Two gears on an underwater winch need a third between them. The driver has 18 teeth and the driven gear 72, both module 3, 20° pressure angle, in acetal. Their axes are 213 mm apart, and the idler's axle stands on the line between them.

That axle is stainless, 11.9 mm in diameter, with 14.4 mm between its shoulder and its clip. It is fixed; the gear turns on it, wet with sea water and with no grease. The driver turns at up to 12 rpm, both ways, and the teeth pass at most 46 N. Expect silt, and plastic that swells a little as it soaks. Exact timing does not matter. Five a year.

The tooth count follows from the distance: 2 × 213/3 = 142, and 142 − 18 − 72 leaves 52, so the idler has 26 teeth. Its axle stands 66 mm from the driver's.

Acetal runs on stainless with only water between, so the gear needs no bush. I turn the blank and hob it, which needs no mould. The bore is 12 mm, for 0.1 mm of play. The width is 14 mm, which leaves 0.4 mm between shoulder and clip.

Loads are light. The two meshes push the same way, so the bore bears 2 × 46/(12 × 14) = 0.55 MPa, and a tooth bends at about 46/(14 × 3 × 0.35) = 3 MPa. Each tooth is cut 0.3 mm thin. With a mate cut the same way that gives 0.6 mm of backlash, room for swelling and silt where timing is free.

The part in CadQuery (millimetres):

```python
"""Idler gear."""

import math
import cadquery as cq

MODULE = 3
IDLER = 26
GEAR_W = 14
BACKLASH = 0.6
STUB_D = 12


def polar(r, angle):
    return r * math.cos(math.radians(angle)), r * math.sin(math.radians(angle))


def teeth(count):
    """An involute spur gear of 20 degrees, with a tooth on +x."""
    pitch, angle = MODULE * count / 2, math.radians(20)
    base, root, tip = pitch * math.cos(angle), pitch - 1.25 * MODULE, pitch + MODULE

    def half(r):
        roll = math.acos(min(base / r, 1))
        return math.degrees((math.pi * MODULE - BACKLASH) / (4 * pitch) + math.tan(angle) - angle - math.tan(roll) + roll)

    start, step = max(base, root), 360 / count
    radii = [start + (tip - start) * share for share in (0, 0.15, 0.5, 1)]
    profile = cq.Workplane("XY").moveTo(*polar(root, -half(start)))
    for k in range(count):
        mid = step * k
        rising = [polar(r, mid - half(r)) for r in radii]
        falling = [polar(r, mid + half(r)) for r in reversed(radii)]
        if root < start:
            profile = profile.lineTo(*rising[0])
        profile = (
            profile.spline(rising[1:], includeCurrent=True)
            .threePointArc(polar(tip, mid), falling[0])
            .spline(falling[1:], includeCurrent=True)
        )
        if root < start:
            profile = profile.lineTo(*polar(root, mid + half(start)))
        profile = profile.threePointArc(polar(root, mid + step / 2), polar(root, mid + step - half(start)))
    return profile.close()


count = IDLER
bore = STUB_D

result = teeth(count).extrude(GEAR_W).faces(">Z").workplane(origin=(0, 0, GEAR_W)).hole(bore)
```
